In a delivery robot's suspension, this part ties a rear castor to the tilting carrier of the drive wheel. Distances run back from the wheel axle and outboard from the carrier's middle.

- The carrier's top is flat, 56 mm wide, with four M6 threads, 36 mm across and 30 mm along, centred 49 mm back.
- The castor's top plate, 77 mm along and 67 mm across, lies level with the carrier's top. Its swivel axis is 146 mm back and 11 mm out; its four M8 holes are 61.5 mm along and 51.5 mm across.
- Two springs press down 11 mm out, at -33 and 163 mm. Their 26 mm seats have 6.3 mm pegs.
- From 35 to 95 mm back, the part passes between cheeks 58.6 mm apart.
- Worst castor load: 353 N upward, up to 25 mm behind the swivel axis.
- Left and right are needed, 4,000 a year in all.

Carrier top and castor plate lie in one plane, so a flat plate joins them without a bend. It is laser-cut from 8 mm S355 and zinc plated. Flat and plain on both faces, it turns over to serve the other side.

The strip is 56 mm wide, like the carrier, and passes the cheeks with 1.3 mm on each side. Behind them it widens to 78 x 83 mm, which backs the whole castor plate. At the front it runs on to -46 mm, to carry the front spring's seat. Two 6.6 mm holes take the seats' pegs.

The thickness comes from the castor pushing up. The plate bends most at the rear carrier screws, 64 mm back: 353 N x 107 mm = 37.8 N m. Two 6.6 mm holes leave 42.8 mm of width there, so the stress is 37,800/456 = 83 MPa. That is under a quarter of the steel's yield, a reserve for sills.

The part in build123d (millimetres):

```python
"""Rocker arm. Reaches from the front spring over the wheel carrier to the rear castor; turned over, it serves the left side."""

from build123d import *

SIDES = (-1, 1)  # left and right, or front and rear
CASTOR_X = 138
CASTOR_Y = (-151, 146)
CASTOR_PL = 77
CASTOR_HX = 61.5
CASTOR_HY = 51.5
CASTOR_PITCH = (CASTOR_HY, CASTOR_HX)
PIVOT_Y = 65
CARRIER_X = 127
CARRIER_W = 56
ROCKER_T, ROCKER_SEAT, ROCKER_PITCH = 8, 49, (36, 30)
SPRING_ARM = 98
SEAT_D = 26
CLEAR = {3: 3.4, 4: 4.5, 5: 5.5, 6: 6.6, 8: 9}


def grid(centre, dx, dy):
    """The corners of a dx by dy pattern; two points if one pitch is 0."""
    return sorted({(centre[0] + i * dx / 2, centre[1] + j * dy / 2) for i in SIDES for j in SIDES})


def both(x, y):
    return [(-x, y), (x, y)]


def holes(*groups):
    """A sketch of round holes, from pairs of a diameter and its places."""
    with BuildSketch() as pattern:
        for d, places in groups:
            with Locations(*places):
                Circle(d / 2)
    return pattern.sketch


castor = (CASTOR_X - CARRIER_X, CASTOR_Y[1])
with BuildPart() as arm:
    with BuildSketch() as outline:
        Polygon(*both(CARRIER_W / 2, PIVOT_Y - SPRING_ARM - SEAT_D / 2), *both(CARRIER_W / 2, castor[1])[::-1], align=None)
        with Locations(castor):
            Rectangle(CARRIER_W + 2 * castor[0], CASTOR_PL + 6)
        fillet(outline.vertices(), 6)
        add(holes((CLEAR[8], grid(castor, *CASTOR_PITCH)), (CLEAR[6], grid((0, ROCKER_SEAT), *ROCKER_PITCH) + grid((castor[0], PIVOT_Y), 0, 2 * SPRING_ARM))), mode=Mode.SUBTRACT)
    extrude(amount=ROCKER_T / 2, both=True)

result = arm.part
```
